When a floor scrubber works along a wall, something has to touch the wall before its steel and rubber do. Rollers at three outer corners of the cleaning gear do this. Design one roller for all three places.

- It turns on an upright stainless post with a journal 11.9 mm thick and 12.4 mm high, above a 20 mm shoulder.
- A washer, 18 mm across and 1.6 mm thick, and an M5 button-head screw, 2.75 mm high, close the top. They must not catch on anything.
- The furthest neighbouring part reaches 32 mm beyond the post's axis toward the wall.
- A knock from the wall can reach 1.5 kN.
- It gets water, detergent and grit but no grease, and must not mark walls.
- Yearly quantity: 900.

Acetal runs dry on stainless steel and does not rust. Because it rolls along the wall, it should leave little mark, which a test must show. At 900 a year the roller is turned from rod in two chuckings, with no mould to pay for.

The diameter is 76 mm. Its 38 mm radius stands 6 mm outside the furthest neighbour, so the roller meets the wall first.

The bore is 12.2 mm, 0.3 mm over the journal. The hub is 12 mm high on a 12.4 mm journal, so the washer clamps against the post and the roller stays free. A 1.5 kN knock presses on 11.9 × 12 mm, which is 10.5 MPa.

The rim is 18 mm high. That leaves a recess 26 mm wide and 6 mm deep over the hub, where washer and screw head sit more than 1 mm below the top. Both outer edges have a 2 mm chamfer.

CAD program (build123d, mm):

```python
"""Roller."""

import math
from build123d import *

Z = Vector(0, 0, 1)
ROLLER_D = 76
ROLLER_T = 18


def outline(corners, grow=0):
    """A face through corners (u, v) or (u, v, radius), offset all round by grow."""
    points = [Vector(c[0], c[1]) for c in corners]
    hand = math.copysign(1, sum(a.cross(b).Z for a, b in zip(points, points[1:] + points[:1])))
    bends = []
    for k, p in enumerate(points):
        a, b = (p - points[k - 1]).normalized(), (points[(k + 1) % len(points)] - p).normalized()
        turn = math.atan2(a.cross(b).Z, a.dot(b))
        p += (a + b).cross(Z) * (hand * grow / (1 + a.dot(b)))
        r = max((corners[k][2] if len(corners[k]) > 2 else 0) + grow * math.copysign(1, turn * hand), 0)
        run = r * math.tan(abs(turn) / 2)
        bends.append((p - a * run, p + (b - a).normalized() * (r / math.cos(turn / 2) - r), p + b * run))
    edges = []
    for (start, middle, end), after in zip(bends, bends[1:] + bends[:1]):
        if (end - start).length > 1e-6:
            edges.append(Edge.make_three_point_arc(start, middle, end))
        if (after[0] - end).length > 1e-6:
            edges.append(Edge.make_line(end, after[0]))
    return Face(Wire(edges))


def turned(profile, place=Location(), mode=Mode.ADD):
    """Revolves a profile of (radius, z) about the z of a place."""
    revolve(place * (Plane.XZ * outline(profile)), Axis(place), mode=mode)


r = ROLLER_D / 2
with BuildPart() as part:
    turned([(6.1, 0), (r - 2, 0), (r, 2), (r, ROLLER_T - 2), (r - 2, ROLLER_T), (13, ROLLER_T), (13, 12), (6.1, 12)])

result = part.part
```
